In a cord-driven prosthetic hook that rests shut, this finger turns against a fixed one. Datum: its pivot, a 4 mm pin; x forward, z up.

- The gripping plane is at z = −13.5 when shut, and the finger lies below it. Its front end is 105 mm ahead.
- The hook's body has a slot 13.6 mm wide for it, open in front and below; the body's front is at x = 26. From z = −24 down, the slot's front corner is cut away, 5 mm wide and 7 mm deep, on the side to which the blade bows out, so that the blade clears it when open.
- A spring, 13 mm outside and 9.4 mm inside, pushes forward at z = −13.5 with 101 N shut and 154 N open.
- The finger opens by 35°. A cord pulls it open from behind and below, with at most 55 N over 25 mm. The cord ends in an eye 1.5 mm thick, on a 2.5 mm pin.
- The fixed finger is a hooked blade 10.5 mm thick, to be matched.
- Quantity: 20 a year.

The spring's moment when open is 154 N × 13.5 mm = 2.1 N m. To open it with 55 N the cord needs a 38 mm lever, so the finger grows a thumb of that length under its pivot. Over 35° that takes 22 mm of cord.

Blade and thumb are one solid PETG print. It lies on its side, so that the layers run along shank and thumb, and bending does not pull them apart there. At the spring the thumb is about 10 mm deep and 13 mm wide: 55 N × 24.5 mm / 217 mm³ = 6 MPa.

A tapered peg, 8.5 mm at its foot, centres the spring. It leans by half the opening angle, which shares the tilt between both ends of the stroke. The thumb's end has a 3 mm slot for the cord's eye, and its pin hole is reamed to 2.5 mm. The pivot hole is 4.3 mm, for free running.

The part in CadQuery (millimetres):

```python
"""Short moving finger. The origin is not the pivot, which lies at x = -58, z = 13.5; forward is -x, and z is up."""

import math
import cadquery as cq

PRINT_PLAY = 0.3
PRINTED_OPENING = 35
SHORT_FINGER = [(-94.5, 5.5, 0), (-114, 19.5, 30), (-163, 19.5, 29), (-162.5, -12, 4), (-158.5, -18.5, 0.6), (-155.5, -12, 2), (-155, 11, 21), (-116, 11, 22), (-95, -6.3, 0), (-95, -7.5, 0)]
SHORT_FINGER_T, SHORT_ROOT_Y, FINGER_EDGE = 10.5, (-7.5, 5.5), 0.5
BIG_PIVOT = (-58, 13.5)
BIG_HUB_R = 5.5
THUMB_ANGLE, THUMB_L, THUMB_W, THUMB_BELLY = -90 - PRINTED_OPENING / 2, 38, 8, (20, 12)  # the cord's lever, under the body
SPRING_PEG = (8.5, 6, 4)
PIVOT_D = 4
CORD_HOLE_D = 3
HORN_PIN_D = 2.5


def polar(radius, angle, centre=(0, 0)):
    return centre[0] + radius * math.cos(math.radians(angle)), centre[1] + radius * math.sin(math.radians(angle))


def outline(workplane, corners):
    """Closed lines through corners (coordinates, then a radius), joined by tangent arcs; the first corner is sharp."""
    points = [cq.Vector(x, y) for x, y, _ in corners]
    workplane = workplane.moveTo(points[0].x, points[0].y)
    for k in range(1, len(corners)):
        point, radius = points[k], corners[k][2]
        if not radius:
            workplane = workplane.lineTo(point.x, point.y)
            continue
        back, on = (points[k - 1] - point).normalized(), (points[(k + 1) % len(points)] - point).normalized()
        half = back.getAngle(on) / 2
        leg = radius / math.tan(half)
        start, end = point + back * leg, point + on * leg
        middle = point + (back + on).normalized() * (radius * (1 / math.sin(half) - 1))
        workplane = workplane.lineTo(start.x, start.y).threePointArc((middle.x, middle.y), (end.x, end.y))
    return workplane.close()


def on_thumb(z):
    """Where the thumb's back crosses a height."""
    return BIG_PIVOT[0] + (z - BIG_PIVOT[1]) / math.tan(math.radians(THUMB_ANGLE)), z


SHORT_MIDDLE = sum(SHORT_ROOT_Y) / 2
BIG_HORN = polar(THUMB_W / 2, THUMB_ANGLE - 90, polar(THUMB_L, THUMB_ANGLE, BIG_PIVOT))
BIG_SPRING = (on_thumb(0)[0], SHORT_MIDDLE, 0)
SEAT_X, SEAT_Z = polar(1, -PRINTED_OPENING / 2)
SEAT_WAY = cq.Vector(SEAT_X, 0, SEAT_Z)


def thumb():
    end, (belly, width) = THUMB_L + THUMB_W / 2, THUMB_BELLY
    along_x, along_z = polar(1, THUMB_ANGLE)
    side = cq.Workplane(cq.Plane((BIG_PIVOT[0], SHORT_ROOT_Y[1], BIG_PIVOT[1]), (along_x, 0, along_z), (0, -1, 0)))
    thickness = SHORT_ROOT_Y[1] - SHORT_ROOT_Y[0]
    lever = outline(side, [(0, 0, 0), (end, 0, THUMB_W / 2 - 0.5), (end, -THUMB_W, THUMB_W / 2 - 0.5), (belly, -width, 0), (0, -BIG_HUB_R, 0)]).extrude(thickness)
    return lever.union(side.circle(BIG_HUB_R).extrude(thickness))


def short_finger(rear, z0):
    """The hooked blade, its edges broken."""
    return (
        outline(cq.Workplane("XY", origin=(0, 0, z0)), [(rear, SHORT_ROOT_Y[1], 0), *SHORT_FINGER, (rear, SHORT_ROOT_Y[0], 0)])
        .extrude(SHORT_FINGER_T)
        .faces("|Z")
        .edges("not >X")
        .chamfer(FINGER_EDGE)
    )


foot, tip, length = SPRING_PEG
finger = short_finger(on_thumb(-SHORT_FINGER_T)[0] - 2, -SHORT_FINGER_T).union(thumb())
peg = cq.Solid.makeCone(foot / 2, tip / 2, length, cq.Vector(*BIG_SPRING), SEAT_WAY)
finger = finger.union(cq.Workplane(obj=peg))

# slot for the cord's eye
slot = cq.Workplane("XZ", origin=(0, SHORT_MIDDLE + CORD_HOLE_D / 2, 0)).moveTo(*BIG_HORN).circle(THUMB_W).extrude(CORD_HOLE_D)
finger = finger.cut(slot)
for (x, z), d in ((BIG_PIVOT, PIVOT_D + PRINT_PLAY), (BIG_HORN, HORN_PIN_D)):
    finger = finger.cut(cq.Workplane("XZ", origin=(x, 10, z)).circle(d / 2).extrude(20))

result = finger
```
